Seven contacts are loaded from behind into the nose of a car charging connector. One part must keep them there. 30,000 a year.

Datum: the centre contact's axis and the plane of the contacts' rear collar faces; the nose's flat is toward +y.
- Five contacts at (0, 0), (±16, 0) and (±8, -13.9): collars 11 mm, barrels 6 mm. Two at (±8, 11.2): collars 6.8 mm, barrels 3.2 mm. Barrels run 12 mm back.
- The collars lie in counterbores of 11.4 and 7.2 mm, whose rims stand 1 mm behind the datum.
- Three nose bosses end 4 mm behind it, at (±16.3, -9.6) and (0, 12.5), with 2.55 mm holes for 2.9 mm screws.
- The chamber's radius is 22.5 mm, its flat at y = 15.5; a seal begins 19 mm back.
- Plugging pushes the contacts back with up to 80 N in all.
- Hold a 3.6 mm sleeved resistor.
- Insulate 230 V between warm contacts. The wires are threaded through before crimping.

Up to 80 N arrives on the contacts' collars and has to reach three bosses, about 27 N a screw on average and up to about 50 N at the upper one. I use a flat plate, 3 mm thick, moulded in flame-retardant glass-filled nylon, which is stiff, insulates and stands the contacts' warmth.

The collars lie 4 mm ahead of the bosses' faces, so seven hollow studs, 3.8 mm high, reach forward to them. The missing 0.2 mm is deliberate: the screws pull the plate onto the bosses, and it doesn't bend over a contact that stands up to 0.2 mm proud. The studs are 10.8 and 6.6 mm across at the root, so they enter the counterbores by 0.8 mm.

The wires are threaded through first, so the barrel holes can be closed rings. They start at 6.3 and 3.5 mm, 0.3 mm over the barrels, and widen to the rear by 1° a side for the mould.

The plate follows the chamber's D shape at 21.9 mm radius, about 0.6 mm clear, and 0.3 mm at the flat. A 3.8 mm hole leaves 0.1 mm of glue round the resistor.

The model, in CadQuery:

```python
"""Retainer. The collars' rear faces are at z = -6, and +z points forward, out of the nose."""

from math import radians, sqrt, tan
import cadquery as cq

WALL = 3
SCREW_HOLE = 3.2
BARREL = 6
FLAT = 7
POWER_WAYS = {"PE": (0, 0), "L": (16, 0), "N": (-16, 0), "L2": (8, -13.9), "L3": (-8, -13.9)}
PILOT_WAYS = {"CP": (-8, 11.2), "PP": (8, 11.2)}
POWER = dict(ways=list(POWER_WAYS.values()), collar=11, barrel=BARREL)
PILOT = dict(ways=list(PILOT_WAYS.values()), collar=6.8, barrel=3.2)
RESISTOR, RESISTOR_D = (-4, 6.5), 3.6
SOCKET_BACK = -6
SOCKET_FLOAT = 0.2
RETAINER_Z = -10
SKIRT_IN = 23.7
RETAINER_SCREWS = [(-16.3, -9.6), (16.3, -9.6), (0, 12.5)]


def pegs(spots, d, z0, z1, draft):
    """Bosses or holes, d across at z0, that narrow by their draft toward z1."""
    high = abs(z1 - z0)
    peg = cq.Solid.makeCone(
        d / 2,
        d / 2 - high * tan(radians(draft)),
        high,
        dir=cq.Vector(0, 0, 1 if z1 > z0 else -1),
    )
    return (
        cq.Workplane("XY", origin=(0, 0, z0))
        .pushPoints(spots)
        .eachpoint(lambda loc: peg.moved(loc))
    )


def dee(r, z0, z1, flat=FLAT, corner=2):
    """The Type 2 outline, a circle with a flat, from z0 to z1."""
    y = r - flat
    x = sqrt(r**2 - y**2)
    return (
        cq.Workplane("XY", origin=(0, 0, z0))
        .moveTo(-x, y)
        .threePointArc((0, -r), (x, y))
        .close()
        .extrude(z1 - z0)
        .edges("|Z")
        .fillet(corner)
    )


retainer = (
    dee(SKIRT_IN - 1.8, RETAINER_Z, RETAINER_Z - WALL, flat=FLAT - 0.3)
    .pushPoints(RETAINER_SCREWS)
    .hole(SCREW_HOLE, WALL)
    .pushPoints([RESISTOR])
    .hole(RESISTOR_D + 0.2, WALL)
)
for kind in (POWER, PILOT):
    retainer = retainer.union(
        pegs(kind["ways"], kind["collar"] - 0.2, RETAINER_Z, SOCKET_BACK - SOCKET_FLOAT, 1)
    ).cut(
        pegs(kind["ways"], kind["barrel"] + 0.3, SOCKET_BACK, RETAINER_Z - WALL, -1)
    )

result = retainer
```
